This frame holds a flaring screw over a clamped tube and takes its thrust back to the clamp bars. Datum: the bars' top face and the tube's axis, in mm.

- The two bars together are 30 wide and 14 high, with 1 mm rounded outer edges. Nuts at both ends stop anything sliding on from there.
- The frame must fit and lock by hand over any tube, and stay locked as the right-hand screw is driven.
- Over the end holes, a slot in one bar begins about 8 or 12 along from the axis. Pull as close to the tube as possible.
- The screw is M14 × 1.5. Its cone is 22.5 across and 23.2 high; its point goes 9.8 below the bars' top and must lift clear of a tube 1 proud.
- Thrust is 8.5 kN, torque 14 N·m.
- It is dropped on concrete and kept in damp vans.
- 20,000 a year.

With nuts at both ends, the frame has to drop on from above. The window is 31.5 mm wide, so it passes the bars with 1.5 mm to spare. A clockwise twist of 35° then brings two slanted recesses, their walls 30.4 mm apart, against the bars' sides. The screw's friction turns it the same way. The recesses are 19 mm high for 14 mm bars, so the height needn't be exact while twisting.

The shoulders underneath are 7 mm thick. Each bears only on about 12 mm², 8 to 16 mm along from the axis, at 4,250/12 = about 350 MPa. The rest is relieved by 0.5 mm to keep the pull near the tube.

The boss gives the thread about 20 mm and lets the cone's point rise 5 mm above the bars. I drop forge it in C45, parted in the arch's middle plane, then mill, tap, toughen and paint it. A grey iron casting could crack when dropped.

The part in CadQuery (millimetres):

```python
"""Yoke. x runs through its thickness, y from leg to leg, and z up the screw's axis from the soles.

With the shoulders tight under the bars, the bars' top face is at z = 21.
"""

from math import radians, tan
import cadquery as cq

BAR_WIDTH = 15
YOKE_WIDTH, ARCH_TOP, ARCH_R, SOLE_R = 64, 68, 14, 2.5
WINDOW_WIDTH, WINDOW_TOP, WINDOW_R = 31.5, 49.5, 7
WEB_X, BEAD_X, HOOK_X, HEEL_X = 4.5, 6.5, 11.5, 7  # faces of the web, the bead and both sides of a foot
BEAD_CREST, BEAD_TOE = 3.4, 4.8
FOOT_HEIGHT, FOOT_SLOPE, FOOT_BLEND = 34, 20, 1.8
BOSS_TOP, BOSS_TOP_D, BOSS_LOW_D, BOSS_BLEND, BOSS_MOUTH = 70, 25, 21, 4, 15.5
PAD_WIDTH, PAD_SLOPE, PAD_R = 29, 55, 2
YOKE_EDGE, WINDOW_DRAFT = 1.5, 10
OUTER_DRAFT = 3  # leaves a faint crown along the parting
LOCK_ANGLE, RECESS_WIDTH = 35, 2 * BAR_WIDTH + 0.4  # the recess walls stop the clockwise twist against the bars
SHOULDER_Z, RECESS_HEIGHT = 7, 19  # the shoulders hook under the bars and take the flaring thrust
SHOULDER_RELIEF, RELIEF_X, RELIEF_Y, RELIEF_R = 0.5, 22, 1, 14
FEED_D = 14


def is_rim(edge, part):
    """True where one of the drafted walls meets a face of the yoke."""
    middle = edge.positionAt(0.5)
    leans = sorted(face.normalAt(middle).x for face in edge.ancestors(part, "Face").Faces())
    return len(leans) == 2 and 0 < leans[0] < 0.2 < leans[1]


def window_section(x):
    """The drafted window at a distance x from the parting."""
    width = WINDOW_WIDTH + 2 * x * tan(radians(WINDOW_DRAFT))
    height = 2 * (WINDOW_TOP + x * tan(radians(OUTER_DRAFT)))
    return cq.Sketch().rect(width, height).vertices(">Y").fillet(WINDOW_R).reset()


def leg(side, foot):
    """The web and the foot on one side of the yoke."""
    step = FOOT_HEIGHT + (foot - WEB_X) * tan(radians(FOOT_SLOPE))
    profile = (
        cq.Sketch()
        .polygon([(0, -5), (foot, -5), (foot, FOOT_HEIGHT), (WEB_X, step), (WEB_X, BOSS_TOP + 5), (0, BOSS_TOP + 5), (0, -5)])
        .vertices(cq.selectors.BoxSelector((0, 0, -1), (foot + 1, BOSS_TOP, 1)))
        .fillet(FOOT_BLEND)
        .reset()
    )
    return cq.Workplane("XZ").placeSketch(profile).extrude(-side * YOKE_WIDTH)


def yoke_forging():
    """What one die forms (web, feet, boss and bead, within the drafted outline), and the same turned half round."""
    w, pad = YOKE_WIDTH / 2, PAD_WIDTH / 2
    pad_top = pad - (BOSS_TOP - ARCH_TOP) / tan(radians(PAD_SLOPE))
    arch = (
        cq.Sketch()
        .polygon([
            (-w, 0), (w, 0), (w, ARCH_TOP), (pad, ARCH_TOP), (pad_top, BOSS_TOP),
            (-pad_top, BOSS_TOP), (-pad, ARCH_TOP), (-w, ARCH_TOP), (-w, 0),
        ])
        .vertices(">(1,1,0) or >(-1,1,0)").fillet(ARCH_R).reset()
        .vertices("<Y").fillet(SOLE_R).reset()
        .vertices(cq.selectors.BoxSelector((-WINDOW_WIDTH / 2, ARCH_TOP - 1, -1), (WINDOW_WIDTH / 2, BOSS_TOP + 1, 1)))
        .fillet(PAD_R)
        .reset()
    )
    window = (
        cq.Workplane("YZ")
        .placeSketch(window_section(0), window_section(BOSS_TOP_D).moved(cq.Location(cq.Vector(0, 0, BOSS_TOP_D))))
        .loft(ruled=True)
    )
    outline = cq.Workplane("YZ").placeSketch(arch).extrude(BOSS_TOP_D, taper=OUTER_DRAFT).cut(window)

    boss = cq.Workplane(
        obj=cq.Solid.makeCone(
            BOSS_LOW_D / 2, BOSS_TOP_D / 2, BOSS_TOP - WINDOW_TOP + 2,
            cq.Vector(0, 0, WINDOW_TOP - 1), cq.Vector(0, 0, 1), 180,
        )
    ).rotate((0, 0, 0), (0, 0, 1), -90)
    half = leg(1, HOOK_X).union(leg(-1, HEEL_X)).union(boss)
    half = half.edges("%HYPERBOLA").fillet(BOSS_BLEND)

    y, z = WINDOW_WIDTH / 2, FOOT_HEIGHT - 3
    path = (
        cq.Workplane("YZ")
        .moveTo(y, z)
        .lineTo(y, WINDOW_TOP - WINDOW_R)
        .tangentArcPoint((-WINDOW_R, WINDOW_R))
        .lineTo(-y + WINDOW_R, WINDOW_TOP)
        .tangentArcPoint((-WINDOW_R, -WINDOW_R))
        .lineTo(-y, z)
    )
    section = (
        cq.Sketch()
        .polygon([
            (1, y - 1), (BEAD_X, y - 1), (BEAD_X, y + BEAD_CREST), (WEB_X - 0.1, y + BEAD_TOE),
            (WEB_X - 0.1, y + 7), (1, y + 7), (1, y - 1),
        ])
        .vertices(cq.selectors.BoxSelector((0, y, -1), (BEAD_X + 1, y + 6, 1)))
        .fillet(YOKE_EDGE)
        .reset()
    )
    bead = cq.Workplane("XY", origin=(0, 0, z)).placeSketch(section).sweep(path)

    half = half.union(bead).intersect(outline)
    part = half.val()
    half = half.edges().filter(lambda edge: is_rim(edge, part)).fillet(YOKE_EDGE)
    return half.union(half.rotate((0, 0, 0), (0, 0, 1), 180))


yoke = (
    yoke_forging()
    .copyWorkplane(cq.Workplane("XY", origin=(0, 0, BOSS_TOP)))
    .cskHole(FEED_D, BOSS_MOUTH, 90, BOSS_TOP - FOOT_HEIGHT)
)
recess = (
    cq.Workplane("XY", origin=(0, 0, SHOULDER_Z))
    .box(2 * YOKE_WIDTH, RECESS_WIDTH, RECESS_HEIGHT, centered=(True, True, False))
    .rotate((0, 0, 0), (0, 0, 1), LOCK_ANGLE)
)
relief = (
    cq.Workplane("XY", origin=(0, 0, SHOULDER_Z))
    .pushPoints([(RELIEF_X + RELIEF_R, RELIEF_Y), (-RELIEF_X - RELIEF_R, -RELIEF_Y)])
    .slot2D(4 * RELIEF_R, 2 * RELIEF_R)
    .extrude(-SHOULDER_RELIEF)
    .rotate((0, 0, 0), (0, 0, 1), LOCK_ANGLE)
)

result = yoke.cut(recess).cut(relief)
```
